- One of 52 parallel supports, 50 mm apart, that carry sheet stock under a 130 W CO2 laser. Offcuts and smoke pass between them.
- Datum: middle of its length; x along it, with the work's underside at z 0.
- Drops loose into upright slots 4.6 mm wide in three steel bearers, at x −630, 0 and 630. The slots' floors are at z −25 and their mouths at z −12.
- The bed's walls stand at x ±688.
- The bed carries 1000 N, evenly spread, so about 19 N falls on each support.
- The focused beam crosses it often. It should mark the work little, and be replaced by hand without tools.
- 7800 a year.

At 7800 a year and 1364 mm each, this is 10.6 km of one section, so I give it its own extrusion die and only saw it to length. 6063-T6 extrudes well, carries heat away from the cut and doesn't burn; it is anodised black.

The body is 4 mm thick, which leaves 0.6 mm of play in the slots, so a blade lifts straight out. Over the top 8 mm it tapers to a crest 1 mm wide, so little metal touches the work or meets the beam. The height of 25 mm brings the crest up to the work.

Strength is no issue. With 19 N spread along it, a 630 mm span sags about 0.1 mm, even if it is taken as simply supported. The length leaves 6 mm to the wall at each end.

The model, in FreeCAD:

```python
"""Bed slat. Its foot lies on z = 0 here, so the work's underside is at z = 25."""

import FreeCAD as App
import Part
from FreeCAD import Vector

BLADE_T = 4
BLADE_H = 25
BLADE_L = 1364


def both_ways(half):
    """A run of points and its mirror image, from left to right."""
    return [(-p[0], *p[1:]) for p in reversed(half)] + list(half)


BLADE_SECTION = both_ways([(BLADE_T / 2, 0), (BLADE_T / 2, BLADE_H - 8), (0.5, BLADE_H)])

points = [Vector(-BLADE_L / 2, y, z) for y, z in BLADE_SECTION]
blade = Part.Face(Part.makePolygon(points + points[:1])).extrude(Vector(BLADE_L, 0, 0))

result = blade
Part.show(result)
```
